Between two joints of a powered glove finger, a soft band has to hold the finger against the drive on its back. The finger is about 22 mm wide and 16 deep. The drive's strip is 22 wide and is sewn to the band's back in two rows 6 mm apart and 12 long. Hinge lines lie 12.5 mm before and behind the band's middle, level with its outer back face. Each bends from 0 to 36° toward the palm, with a similar band beyond it. A 6 mm tape tacked to the palm side pulls along the finger with up to 5 N. The user grips objects with that side, so it should be smooth. Yearly need: 60,000.

The band must hold the finger all round yet get out of the way when it curls. I use 1.5 mm jersey-faced neoprene, die-cut flat as a strip about 81 mm long and folded into a loop 26 × 20 mm outside. That leaves 23 × 17 inside.

The loop closes with one overlocked seam at a back corner, so no side seam crosses the gripping side. The back is 21.8 mm long, enough for the 12 mm stitch rows. The sides taper to 13.7 mm at the palm. That opens a wedge to the next band, which closes at about 31°. At 36° the soft edges press into each other by about 0.9 mm each, which the neoprene has to take up.

The part in build123d (millimetres):

```python
"""Middle sleeve. Y runs along the finger and the palm is toward -Z. z = 0 is the inner face of the back, so the hinge lines lie at y = -12.5 and 12.5, z = 1.5."""

import math
from build123d import *

PITCH = 25
BENT = 30
CLOTH_T = 1.5
STALL_W = 26
STALL_H = 20
STALL_R = 5
SEAM = 0.2
SEAM_RIDGE = 0.8


def tan(angle):
    return math.tan(math.radians(angle))


def point(place, x=0, y=0, z=0):
    return (place * Pos(x, y, z)).position


def way(place, x=0, y=0, z=0):
    return point(place, x, y, z) - place.position


def allowance(angle, radius, t):
    return math.radians(abs(angle)) * (radius + t / 2)


def rolled(angle, radius, t, share=1):
    centre = t + radius if angle > 0 else -radius
    return Pos(0, 0, centre) * Rot(0, -angle * share, 0) * Pos(0, 0, -centre)


def flats(chain, t):
    """Where the flats of a pattern lie. A bend: (frame of the line where it starts, X across it; angle, + is up; inner radius)."""
    places = [Location()]
    for line, angle, radius in chain:
        places.append(places[-1] * line * rolled(angle, radius, t) * Pos(-allowance(angle, radius, t), 0, 0) * line.inverse())
    return places


def parallel(line, t, *rows):
    """Bends side by side, each (flat before it, angle, inner radius), and how far from the line each starts and ends."""
    chain, marks = [], [0]
    for flat, angle, radius in rows:
        chain.append((line * Pos(marks[-1] + flat, 0, 0), angle, radius))
        marks += [marks[-1] + flat, marks[-1] + flat + allowance(angle, radius, t)]
    return chain, marks[1:]


def draped(outline, chains, t):
    """A flat pattern, corners (x, y, radius), rolled round its bends."""
    with BuildSketch() as pattern:
        Polygon(*[corner[:2] for corner in outline], align=None)
        for x, y, r in outline:
            if r:
                fillet(pattern.vertices().sort_by_distance((x, y, 0))[0], r)
    whole = pattern.sketch.face()
    beyond = lambda face, line, x, side: face.split(Plane(point(line, x), z_dir=way(line, side))).face()
    with BuildPart() as cloth:
        base = whole
        for chain in chains:
            base = beyond(base, chain[0][0], 0, -1)
        add(Solid.extrude(base, (0, 0, t)))
        for chain in chains:
            rest, places = whole, flats(chain, t)
            for k, (line, angle, radius) in enumerate(chain):
                length, steps, ribs = allowance(angle, radius, t), max(4, round(abs(angle) / 12)), []
                for step in range(steps + 1):
                    cut = rest.intersect(line * Edge.make_line((length * step / steps, -500), (length * step / steps, 500)))
                    ends = [point(line.inverse(), *v).Y for edge in cut.edges() for v in edge.vertices()]
                    corners = [(0, min(ends), 0), (0, max(ends), 0), (0, max(ends), t), (0, min(ends), t)]
                    ribs.append(places[k] * line * rolled(angle, radius, t, step / steps) * Wire.make_polygon(corners))
                add(Solid.make_loft(ribs))
                rest = beyond(rest, line, length, 1)
                flat = beyond(rest, chain[k + 1][0], 0, -1) if k + 1 < len(chain) else rest
                add(places[k + 1] * Solid.extrude(flat, (0, 0, t)))
    return cloth.part


PALM_X, BACK_X, CORNER = STALL_W / 2 - STALL_R, STALL_W / 2 - CLOTH_T - SEAM, (-90, STALL_R - CLOTH_T)


def mitre(depth):
    """Half a band's length so far under its back; the wedges between the bands close as the finger curls."""
    return PITCH / 2 - (max(depth, STALL_R) + 1) * tan(BENT / 2)


def band_pattern(mouth=False):
    """From the back round the finger to the seam on the other shoulder. With mouth, the rear edge is square, for a band with none behind it; this sleeve leaves it off and tapers at both edges."""
    wall, low = STALL_H - 2 * STALL_R, STALL_H - STALL_R
    chain, at = parallel(Pos(PALM_X, 0), CLOTH_T, (0, *CORNER), (wall, *CORNER), (2 * PALM_X, *CORNER))
    depths = [(-PALM_X - BACK_X, 0), *zip(at[1:], (STALL_R, low, STALL_H, STALL_H, low)), (at[5] + wall, STALL_R), (at[5] + low + SEAM_RIDGE, 0)]
    rear = [(PALM_X + x, -mitre(depth), 0) for x, depth in ((depths[0], depths[-1]) if mouth else depths)]
    return rear + [(PALM_X + x, mitre(depth), 0) for x, depth in depths[::-1]], [chain], CLOTH_T


result = draped(*band_pattern())
```
